This insulator encloses the vacuum interrupter of one pole of a 12 kV outdoor breaker.

Datum: the top of a copper ring, on the pole's axis.

- Below it: the ring, 130 x 24 mm, then a 130 x 13 mm flange with an O-ring. Enclose both.
- Four M6 screws on a 112 mm circle, 45° either side of front and rear, rise 12 mm above the datum.
- Interrupter: 88 mm across, 50 to 188 mm up, with silicone poured round it.
- A brass bush, 38 mm across with a 45 x 3 mm flange at its foot, starts 190 mm up and is pushed upward with 2,000 N.
- A sleeved rod, 24.4 mm across, leaves rearward 12 mm below the datum. Round it a transformer begins 70.5 mm behind the axis.
- Top and bottom may be live and earthed: 42 kV for a minute, 75 kV impulse, 120 mm in air, 372 mm creepage.
- Weather all year; 4,500 a year.

With the breaker open, the full voltage can lie along this part. From the bush to the collar's lower edge the plain profile is about 280 mm. Seven sheds, 146 and 140 mm across, add about 165 mm, so creepage is about 440 mm.

It is cast epoxy, pressure-gelled round the brass bush and four M6 inserts. The bush's flange lies under the resin of the crown, so the contact force presses on it: 2,000 N over π/4 x (45² - 38²) = 456 mm² is 4.4 MPa.

The bore tapers from 96 to 93 mm, as its core is drawn downward. That leaves 2.5 to 3.6 mm of silicone round the interrupter.

The collar is 131 mm inside and 140 mm outside. It clears ring and flange by 0.5 mm all round, and the transformer by 0.5 mm. It keeps its full width for 18 mm above the ring, to bury the inserts, and then narrows to 114 mm. The outlet hole is 24.2 mm, so it squeezes the rod's sleeve.

CAD program (build123d, mm):

```python
"""Upper housing. Its collar reaches down over the ring seat and the lower housing's flange.

z = 0 is the collar's lower edge, 37 mm below the datum, and +y is rearward. The constants give heights in the whole breaker, where the datum is SEAT_TOP.
"""

import math
from build123d import *

UP = (Align.CENTER, Align.CENTER, Align.MIN)
CUT = Mode.SUBTRACT


def polar(radius, degrees):
    return Vector(radius * math.cos(math.radians(degrees)), radius * math.sin(math.radians(degrees)))


CORES = {5: 4.2, 6: 5, 10: 8.5, 12: 10.8, 16: 14.5}  # tap drills; M12 and M16 are fine
SEAL_LEAD, SEAL_LEAD_R = math.tan(math.radians(20)), 1  # slope of an O-ring's lead-in, and the radius at its crest: ISO 3601-2
UPPER_D = 114
POLE_TOP = 662
COLLAR_D, COLLAR_Z, COLLAR_TOP, SHOULDER_TOP = 140, 423, 478, 488
SHED_PITCH = 22.5
UPPER_SHED_Z, UPPER_SHEDS = 508, (146, 140, 146, 140, 146, 140, 146)
OUTLET_Z = 448
COLLAR_SCREWS = [polar(56, 45 + 90 * k) for k in range(4)]
COLLAR_INSERT = (10, 19, 6, 14, 16)
SEAT_D = 130
SEAT_TOP = 460
SEAT_FLAT = 63
OUTLET_HOLE = 24.2
BORE_TOP = 650
BORE_R = (48, 46.5)
CROWN_BUSH_D, CROWN_FLANGE_D, CROWN_FLANGE_T = 38, 45, 3
STEM_SEAL_RECESS = (23.2, 3.5, 1.5)
STEM_D = 20


def rounded(corners):
    """A face through corners (u, v) or (u, v, radius)."""
    spots = [Vector(c[0], c[1]) for c in map(tuple, corners)]
    radii = [c[2] if isinstance(c, tuple) and len(c) > 2 else 0 for c in corners]
    bends = []
    for k, (spot, radius) in enumerate(zip(spots, radii)):
        back, on = (spots[k - 1] - spot).normalized(), (spots[(k + 1) % len(spots)] - spot).normalized()
        half = math.radians(back.get_angle(on)) / 2
        leg, crown = radius / math.tan(half), radius / math.sin(half) - radius
        bends.append([spot + back * leg, spot + (back + on).normalized() * crown, spot + on * leg] if radius else [spot])
    return joined_up(bends)


def joined_up(bends):
    """A face from arcs (three points) and corners (one), with straight lines between them."""
    edges = []
    for bend, after in zip(bends, bends[1:] + bends[:1]):
        if len(bend) == 3:
            edges.append(Edge.make_three_point_arc(*bend))
        if (after[0] - bend[-1]).length > 1e-6:
            edges.append(Edge.make_line(bend[-1], after[0]))
    face = Face(Wire(edges))
    return face if face.normal_at().Z > 0 else -face


def sheds(core_d, first, pitch, diameters, slope=0.2):
    """The corners of a row of weather sheds, going up."""
    r, corners = core_d / 2, []
    for k, d in enumerate(diameters):
        z = first + k * pitch
        corners += [(r, z - 2, 1.5), (d / 2, z - 1, 0.9), (d / 2, z + 1, 0.9), (r, z + 1 + slope * (d / 2 - r), 1.5)]
    return corners


def steps(start, *lands):
    """The corners of a stepped round profile from z = start: each land is (diameter, z at its end)."""
    corners = []
    for d, end in lands:
        corners += [(d / 2, start), (d / 2, end)]
        start = end
    return corners


def spun(corners, base=0, plane=Plane.XZ, about=Axis.Z, mode=Mode.ADD):
    """Revolves the profile (r, z); z = base comes to the piece's origin."""
    revolve(plane * Pos(0, -base) * rounded(corners), about, mode=mode)


def shaft(start, *lands, base=0, mode=Mode.ADD):
    spun([(0, start), *steps(start, *lands), (0, lands[-1][1])], base, mode=mode)


def lead_in(part, size=0.5):
    """Chamfers the outer edge at both ends of a turned piece."""
    rims = part.edges().filter_by(GeomType.CIRCLE).group_by(Axis.Z)
    chamfer([rims[0].sort_by(SortBy.RADIUS)[-1], rims[-1].sort_by(SortBy.RADIUS)[-1]], size)


def drilled(d, depth, *places, align=UP):
    with Locations(*places):
        Cylinder(d / 2, depth, align=align, mode=CUT)


def blind_hole(d, depth, core, drilled_to, place=Location()):
    """A blind hole along z, tapped or reamed to d; the core hole runs on and ends in the drill's point."""
    with Locations(place):
        Cylinder(d / 2, depth, align=UP, mode=CUT)
        Cylinder(core / 2, drilled_to, align=UP, mode=CUT)
        with Locations((0, 0, drilled_to)):
            Cone(core / 2, 0, core / 2 * math.tan(math.radians(20)), align=UP, mode=CUT)


def insert_lands(d, length, *thread):
    """Two knurled bands and the groove between them."""
    return [(d, length / 2 - 2), (d - 1.5, length / 2 + 2), (d, length)]


def cast_insert(size, hollow=True):
    d, depth, drilled_to = size[2:]
    with BuildPart() as part:
        shaft(0, *insert_lands(*size))
        lead_in(part)
        if hollow:
            blind_hole(d, depth, CORES[d], drilled_to)
    return part.part


def make_crown_bush(hollow=True):
    """Cast into the top of the pole, so that the stem's nut clamps metal on metal; its flange takes the contact force"""
    height = POLE_TOP - BORE_TOP
    with BuildPart() as part:
        spun([(0, 0), (CROWN_FLANGE_D / 2, 0), (CROWN_FLANGE_D / 2, CROWN_FLANGE_T, 1.5), (CROWN_BUSH_D / 2, CROWN_FLANGE_T, 1), (CROWN_BUSH_D / 2, height), (0, height)])
        if hollow:
            d, depth, lead = STEM_SEAL_RECESS
            spun([(0, 0), *steps(0, (STEM_D + 0.6, height - depth)), (d / 2, height - depth), (d / 2, height - lead, SEAL_LEAD_R), (d / 2 + SEAL_LEAD * lead, height), (0, height)], mode=CUT)
    return part.part


def level(z):
    return Pos(0, 0, z)


core, collar, skirt = UPPER_D / 2, COLLAR_D / 2, SEAT_D / 2 + 0.5
with BuildPart() as part:
    spun([(skirt, COLLAR_Z, 1), (collar, COLLAR_Z, 1), (collar, COLLAR_TOP, 2), (core, SHOULDER_TOP, 2), *sheds(UPPER_D, UPPER_SHED_Z, SHED_PITCH, UPPER_SHEDS),
          (core, POLE_TOP, 13), (0, POLE_TOP), (0, BORE_TOP), (BORE_R[1], BORE_TOP), (BORE_R[0], SEAT_TOP), (skirt, SEAT_TOP)], COLLAR_Z)
    add(level(BORE_TOP - COLLAR_Z) * make_crown_bush(hollow=False), mode=CUT)
    with Locations(*[(p.X, p.Y, SEAT_TOP - COLLAR_Z) for p in COLLAR_SCREWS]):
        add(cast_insert(COLLAR_INSERT, hollow=False), mode=CUT)
    drilled(OUTLET_HOLE, 12, Pos(0, SEAT_FLAT, OUTLET_Z - COLLAR_Z) * Rot(-90, 0, 0))

result = part.part
```
